- Protects strain gauges and their wires on top of a prosthetic foot's toe beam, and keeps tugs on the cable off the solder joints.
- Datum: the beam's 48 mm wide upper face, x from its rear end.
- On that face stands a pad, 39 mm wide and 4 mm high from x 8 to 55, ramping down to the face at x 69.
- Gauges on the pad at x 37, y ±10, 0.4 mm thick, with fine wires.
- Threads, M2.5: at x 29, y 0 on the pad, and at x 73, y ±4 on the face.
- A 2.8 mm cable arrives from above at x 12, y -15.
- The foot shell above leaves 10 mm at x 4, 8.7 mm at x 62 and 3.6 mm at x 78.
- The beam bends at each step. Yearly number: 5.

The shell leaves a wedge of room, so the cover is a wedge too: 7.5 mm high as far as x 62, then falling to 2.5 mm at x 78. Sintered PA12 gives this hollow shape directly and bends along with the beam.

Inside, the roof stays 1.5 mm above the pad, enough for gauges and wires, and slopes down with the pad's ramp. The roof is 2 mm thick over the pad and the side walls 3 mm.

Three screws hold it. The rear one stands on a small post that reaches down to the pad, so tightening it doesn't bend the roof. The heads are sunk in 5.2 mm wells.

A slit 2.4 mm wide runs in from the rear edge to x 12. The 2.8 mm cable is pushed along it and squeezed by 0.4 mm, so a pull ends at the cover.

CAD program (CadQuery, mm):

```python
"""Toe cover."""

import cadquery as cq

CLEAR = {2.5: 2.9, 3: 3.4, 5: 5.5, 6: 6.6}
FOOT_LEAD_D = 2.8
TOE_PAD = (8, 55, 69)
TOE_PAD_T = 4
TOE_COVER_SCREWS = [(73, -4), (73, 4)]
TOE_PAD_SCREW = (29, 0)
TOE_LEAD = (12, -15)
GRIP = 0.4
TOE_COVER_SEATS = [*[(x, y, 0) for x, y in TOE_COVER_SCREWS], (*TOE_PAD_SCREW, TOE_PAD_T)]


def across(corners, half):
    """Extrudes a side view (x, z) from -half to half, with its corners (x, z, r) rounded."""
    body = cq.Workplane("XZ").polyline([c[:2] for c in corners]).close().extrude(half, both=True)
    for x, z, r in (c for c in corners if len(c) > 2):
        body = body.edges(cq.selectors.NearestToPointSelector((x, 0, z))).fillet(r)
    return body


def upright(x0, x1, half, r0, r1):
    """A block on z = 0, its upright edges rounded by r0 at x0 and r1 at x1."""
    return (
        cq.Workplane("XY", origin=(x0, 0, 0))
        .box(x1 - x0, 2 * half, 20, centered=(False, True, False))
        .edges("|Z and <X").fillet(r0)
        .edges("|Z and >X").fillet(r1)
    )


def post(at, d, length):
    return cq.Workplane("XY", origin=at).circle(d / 2).extrude(length)


def gauge_cover(side, half, room, screws=(), lead=None):
    """A lid over a beam's gauges, lying on z = 0. room: its side view; screws: place and height of seat; lead: where a slit from its root grips the cable."""
    part = across(side, half).intersect(upright(side[0][0], side[-1][0], half, 5, 5))
    part = part.cut(across(room, half - 3).intersect(upright(room[0][0], room[-1][0], half - 3, 3, 1)))
    for x, y, z in screws:
        if z:
            part = part.union(post((x, y, z), 8, 2))
        part = part.cut(post((x, y, z), CLEAR[2.5], 2))
        part = part.cut(post((x, y, z + 2), 5.2, 10))
    if lead:
        (x, y), r = lead, (FOOT_LEAD_D - GRIP) / 2
        z = side[1][1] - 3
        slit = (
            cq.Workplane("XY", origin=(0, y, z))
            .box(x, 2 * r, 20 - z, centered=(False, True, False))
            .union(post((x, y, z), 2 * r, 20 - z))
        )
        part = part.cut(slit)
    return part


start, crest, end = TOE_PAD
room = [(start - 0.5, 0), (start - 0.5, TOE_PAD_T + 1.5), (crest + 2, TOE_PAD_T + 1.5), (end + 0.5, 0.5), (end + 0.5, 0)]

result = gauge_cover([(5, 0), (5, 7.5, 2), (62, 7.5, 15), (78, 2.5), (78, 0)], 23, room, TOE_COVER_SEATS, TOE_LEAD)
```
